- Holds a thermal fuse in a grill's control and brings it the heat of the temperature probe, so that it opens at 240 °C if the switch fails.
- Datum: axis of an M3 screw, on the upper face of a metal strip 10 mm wide that is clamped to the probe. The strip runs along x.
- The screw's lock washer is 6.2 mm across and presses from above.
- Fuse: round ceramic body, 4 mm in diameter and 11 mm long, parallel to x, with its axis at y = −9.5. It must not slip when its leads are moved.
- A live contact has its near face at y = −16.6; keep 4 mm of air to it.
- Normal temperature here: about 170 to 190 °C.
- One for each grill, 60,000 a year.

The fuse is only as good as its heat path, so the clip is copper, 0.5 mm thick and 7 mm wide. From screw to fuse it has a thermal resistance of about 0.0095 / (390 × 3.5·10⁻⁶) = 7 K/W, so the fuse follows the probe closely. Nickel plating keeps the copper from scaling.

The foot is flat, with a 3.2 mm hole, and is clamped under the screw that is already there. It runs 9.5 mm to the side and ends in a curl of 290° round the 4 mm body. The curl rises from the foot, so nothing hangs below the strip. Its outer side is at y = −12, which leaves 4.6 mm to the live contact.

Soft copper has no spring to speak of. The fuse is slid in from the end and the curl is crimped on it. A progressive die cuts and curls the clip while it hangs on the carrier by its foot.

The part in FreeCAD (millimetres):

```python
"""Fuse clip. Its curl is crimped round the thermal fuse, and its foot leads the probe's heat to it."""

from math import cos, radians, sin
import FreeCAD as App
import Part
from FreeCAD import Vector

FUSE_Y = -9.5
FUSE_D = 4
CLIP_T = 0.5
CLIP_W = 7
CLIP_END = 4
CLIP_CURL = 290
STACK_HOLE = 3.2

R_IN = FUSE_D / 2
R_OUT = R_IN + CLIP_T


def point(y, z):
    return Vector(-CLIP_W / 2, y, z)


def polar(r, angle):
    """A point of the curl, about the fuse's axis."""
    return point(FUSE_Y + r * cos(radians(angle)), R_OUT + r * sin(radians(angle)))


# The curl runs clockwise from the foot, at -90 degrees
curl_mid = -90 - CLIP_CURL / 2
curl_end = -90 - CLIP_CURL

profile = Part.Wire([
    Part.LineSegment(point(CLIP_END, 0), point(FUSE_Y, 0)).toShape(),
    Part.Arc(point(FUSE_Y, 0), polar(R_OUT, curl_mid), polar(R_OUT, curl_end)).toShape(),
    Part.LineSegment(polar(R_OUT, curl_end), polar(R_IN, curl_end)).toShape(),
    Part.Arc(polar(R_IN, curl_end), polar(R_IN, curl_mid), point(FUSE_Y, CLIP_T)).toShape(),
    Part.LineSegment(point(FUSE_Y, CLIP_T), point(CLIP_END, CLIP_T)).toShape(),
    Part.LineSegment(point(CLIP_END, CLIP_T), point(CLIP_END, 0)).toShape(),
])
clip = Part.Face(profile).extrude(Vector(CLIP_W, 0, 0))
hole = Part.makeCylinder(STACK_HOLE / 2, CLIP_T + 2, Vector(0, 0, -1))

result = clip.cut(hole)
Part.show(result)
```
